Two places on a crystal furnace need a small vacuum connection: the argon inlet on top of the pull chamber, and a roughing line at the pump header.

- Connection: KF25 to ISO 2861 (flange 40, recess 26.2)
- Chamber: a 55 thick stainless steel cap with a 28 mm hole; the flange's face stands 35 above it, and nothing may hang below the cap
- Header: a pipe of 254 x 3 with a 28 mm hole; the flange's face stands 85 off the pipe
- One part for both places, welded in
- One carries clean argon, so no crevices or plating inside
- Base pressure 0.01 mbar
- 60 a year

The standard fixes the flange, so what is left is the stem. Both places have a 28 mm hole, and one length serves both. At 90 mm it ends flush with the 55 mm cap when the face stands 35 above. In the header it passes the wall and stands about 2 mm inside.

I turn flange and tube in one piece from 316L bar. That saves a weld right behind the sealing face, where heat would warp it, and leaves no joint there to leak or trap dirt. The gap round the tube in the cap is 55 mm deep, and would trap both dirt and gas if it were open to the chamber. So the tube's flush end is welded all round on the cap's underside, before the cap goes on the chamber, and is only tacked on top.

The tube is 27.8 outside with a bore of 24. At 28 it would be exactly as wide as its holes, and might not slide through the 55 mm cap. At 27.8 it has 0.1 all round; it may be turned up to 27.9, but no smaller than drawn. The flange is 40 across and 3 thick at its rim. Its back slopes to 4.6 at the tube, which is the 15 degree taper that the clamp rides on. The recess is 26.2 wide and 2.5 deep for the centring ring.

The part in CadQuery (millimetres):

```python
"""Gauge port."""

import cadquery as cq

VALVE_TOP = 8430
PULL_WALL = (VALVE_TOP + 60, 11730)
PULL_TOP = 11785


def kf25(end):
    """A KF25 flange (ISO 2861) with its face at z = 0 and its tube toward z = end."""
    s = end / abs(end)
    return (
        cq.Workplane("XZ")
        .polyline([(12, end), (13.9, end), (13.9, s * 4.6), (20, s * 3), (20, 0), (13.1, 0), (13.1, s * 2.5), (12, s * 2.5)])  # slides into holes of 28
        .close()
        .revolve(360, (0, 0, 0), (0, 1, 0))
    )


result = kf25(PULL_WALL[1] - PULL_TOP - 35)
```
